- Carries two track wheels, a pinion and a drive shaft's bearing at one end of a carriage. Needed: 40 a year.
- Datum: the drive shaft's axis; x along travel, z up, depth outward from the plate's inner face.
- The 40 mm shaft is lowered in from above with its bearings on. Its flanged bearing takes two M14 bolts at x ±72, z 0.
- Axle spigots of 25 mm diameter sit at (±170, -66.5) for the wheels and (0, -81) for the pinion. Each wants a seat about one diameter long, and is held from inside by an M16 screw on a 34 mm washer.
- An anti-lift block hangs on two M8 screws at (±70, -184.5).
- The carriage beam's end, 100 x 150 mm, is welded to the inner face at x -50.8 to 49.2, z -251.5 to -101.5.
- A striker bar for the end buffer, 30 mm square, is welded along the inner face from x 60 out past the plate's edge, at z -120.5 to -90.5.
- A cover rests on top at z 106.5, with M5 screws at x ±180. Room inside it: x ±258.
- The runway beam's edge lies at depth 33 mm.
- Wheel load: 2.5 kN each, at depth 173 mm.

The spigots and the runway beam set the thickness from both sides. At 25 mm, each spigot gets a seat one diameter long and 8 mm stays free beside the runway beam. At the carriage's unguided end the plain wheels would let the runway stand 10 mm too narrow, but the plate would then rub on the beam by 2 mm. The runway's designer is therefore asked to have its gauge set within 5 mm, which leaves 3 mm free.

The wheels overhang the plate's middle by 160 mm, so together they bend it with 0.8 kN m. Across the neck, about 220 mm wide, that is at most 35 MPa in S355.

A slot 46 mm wide, open at the top, lets the finished shaft drop in with 3 mm to spare on each side. Below the axles the plate narrows to a tongue that reaches 10 mm below the carriage beam, which leaves a ledge for the weld and carries the anti-lift block. The washer of the pinion's axle ends only 3.5 mm above the carriage beam, too near for a 6 mm weld. The beam's top weld is therefore left out from x -20 to 20, so that the washer lies flat. The wheels press on this weld with 5 kN x 173 / 150 = 5.8 kN, which the remaining 60 mm take at 23 MPa.

The outline is plasma-cut. Axle holes are reamed in line after welding, because heat would pull them out of position.

CAD program (build123d, mm):

```python
"""Truck plate."""

import functools
import math
from collections import namedtuple
from build123d import *

H_SIZE = 200
UPPER_FLANGE_T = 14
BEAM_LOW = 2020
BEAM_TOP = BEAM_LOW + H_SIZE
RAIL_H = 25
MODULE_M = 3
PINION_TEETH = 27
PINION_R = MODULE_M * PINION_TEETH / 2
RACK_SIZE = 30
RACK_SHIM = 3
TRUCK_L = 520
TRUCK_LOW = 2300
TRUCK_TOP = 2480
TRUCK_T = 25  # leaves 8 beside the runway beam, whose gauge is to be set within 5
TRUCK_COVER_T = 2
TRUCK_SCREW_X = 180
IDLER_Z = BEAM_TOP + RACK_SHIM + RACK_SIZE - MODULE_M + PINION_R
CROSS_SHAFT_Z, CROSS_SHAFT_D = IDLER_Z + 2 * PINION_R, 40
TRACK_WHEEL_D = 120
WHEELBASE = 340
TRACK_WHEEL_Z = BEAM_TOP + RAIL_H + TRACK_WHEEL_D / 2
SPIGOT_D = 25
FRAME_LOW = 2120
KEEPER_SIZE = 30
KEEPER_PLAY = 4
KEEPER_SCREW = 70
KEEPER_Z = BEAM_TOP - UPPER_FLANGE_T - KEEPER_PLAY - KEEPER_SIZE / 2
Pillow = namedtuple("Pillow", "bore high length width bolts hole foot body rim ring")
UCP208 = Pillow(40, 49.2, 184, 54, 137, 17, 18, 35, 51.8, 49)
Oval = namedtuple("Oval", "insert length width bolts hole foot body")
UCFL208 = Oval(UCP208, 175, 100, 144, 16, 16, 36)
Y = (0, 1, 0)
NZ = (0, 0, -1)
ON_BASE = (Align.CENTER, Align.CENTER, Align.MIN)
SIDES = (-1, 1)
COARSE = {4: 0.7, 5: 0.8, 8: 1.25, 10: 1.5, 12: 1.75, 14: 2, 16: 2, 20: 2.5}  # ISO 261
CLEAR = {4: 4.5, 5: 6.5, 8: 9, 10: 11, 12: 13.5, 16: 18}
S355 = "structural steel S355"
BLUE = "#2f4f9f paint"
PIECES = {}
Holes = namedtuple("Holes", "kind d along depth points pitch blind", defaults=(0, False))


def listed(name, entry):
    def enter(make):
        PIECES[name] = entry
        make = functools.cache(make)
        make.piece = name
        return make
    return enter


def made(name, material, finish, **more):
    return listed(name, {"folder": name.lower().replace(" ", "_"), "material": material, "finish": finish, **more})


def clearance(m, along, depth, points):
    return Holes("clear", CLEAR[m], along, depth, points)


def reamed(d, along, depth, points):
    return Holes("ream", d, along, depth, points)


def tapped(m, along, depth, points, blind=False, pitch=None):
    return Holes("tap", m, along, depth, points, pitch or COARSE[m], blind)


def cut_holes(patterns):
    for holes in patterns:
        with Locations(*[Plane(point, z_dir=holes.along) for point in holes.points]):
            Cylinder(holes.d / 2, holes.depth, align=ON_BASE, mode=Mode.SUBTRACT)
            if holes.blind:  # the core hole goes three pitches deeper
                Cylinder((holes.d - holes.pitch) / 2, holes.depth + 3 * holes.pitch, align=ON_BASE, mode=Mode.SUBTRACT)


def outline_sketch(plane, corners):
    """Corners (x, y) or (x, y, radius); a plain number is a disc of that diameter."""
    with BuildSketch(plane, mode=Mode.PRIVATE) as sketch:
        if isinstance(corners, (int, float)):
            Circle(corners / 2)
        else:
            Polygon(*[corner[:2] for corner in corners], align=None)
            for x, y, radius in (corner for corner in corners if len(corner) == 3):
                fillet(sketch.vertices().sort_by_distance((x, y, 0))[0], radius)
    return sketch.sketch


def rectangle(x0, x1, y0, y1, *radius):
    return [(x0, y0, *radius), (x1, y0, *radius), (x1, y1, *radius), (x0, y1, *radius)]


def with_features(part, **features):
    """Keeps the list of features with the solid, for the machine programs."""
    part.features = features
    return part


def flange_root(flange):
    """The flange's frame on its parent: x along the bend, y outward."""
    return Pos(*flange.start) * Rot(0, 0, math.degrees(math.atan2(flange.end[1] - flange.start[1], flange.end[0] - flange.start[0])))


def sheet_face(place, t, radius, outline, flanges):
    plane = Plane(place)
    extrude(outline_sketch(plane, outline), amount=t, dir=plane.z_dir)
    for flange in flanges:
        root = place * flange_root(flange)
        centre = t + radius if flange.angle > 0 else -radius
        hinge = Plane(root * Pos(0, 0, centre))
        edge = outline_sketch(Plane(root * Rot(90, 0, 0)), rectangle(0, math.dist(flange.start, flange.end), 0, t))
        revolve(edge, Axis(hinge.origin, hinge.x_dir * math.copysign(1, flange.angle)), abs(flange.angle))
        sheet_face(hinge.location * Rot(flange.angle, 0, 0) * Pos(0, 0, -centre), t, radius, flange.outline, flange.flanges)


def sheet(plane, t, outline, *holes, flanges=(), radius=0):
    """A plate, or sheet metal with flanges that fold toward the plane's normal."""
    with BuildPart() as plate:
        sheet_face(plane.location, t, radius, outline, flanges)
        cut_holes(holes)
    return with_features(plate.part, plane=plane, t=t, outline=outline, holes=holes, flanges=flanges, radius=radius)


@made("Truck plate", S355, BLUE)
def make_truck_plate():
    """Its origin lies on the drive shaft's axis, halfway through the plate's thickness; the brief counts depth from the inner face."""
    top, low, axle, idler, keel = (z - CROSS_SHAFT_Z for z in (TRUCK_TOP - TRUCK_COVER_T, TRUCK_LOW, TRACK_WHEEL_Z, IDLER_Z, FRAME_LOW - 10))
    end, slot = TRUCK_L / 2 - TRUCK_COVER_T - 2, CROSS_SHAFT_D / 2 + 3
    half = [(75, keel, 6), (110, axle - 65, 20), (205, axle - 65, 20), (225, low), (end, low), (end, top), (slot, top), (slot, -slot, 20)]
    axles, face = [(-WHEELBASE / 2, axle), (0, idler), (WHEELBASE / 2, axle)], -TRUCK_T / 2
    return sheet(Plane.XZ.offset(face), TRUCK_T, half + [(-x, *rest) for x, *rest in half[::-1]],
                 tapped(14, Y, TRUCK_T, [(side * UCFL208.bolts / 2, face, 0) for side in SIDES]),
                 # The carriage beam's top weld is left out from x -20 to 20, under the washer of the pinion's axle
                 reamed(SPIGOT_D, Y, TRUCK_T, [(x, face, z) for x, z in axles]),
                 clearance(8, Y, TRUCK_T, [(side * KEEPER_SCREW, face, KEEPER_Z - CROSS_SHAFT_Z) for side in SIDES]),
                 tapped(5, NZ, 13, [(side * TRUCK_SCREW_X, 0, top) for side in SIDES], blind=True))


result = make_truck_plate()
```
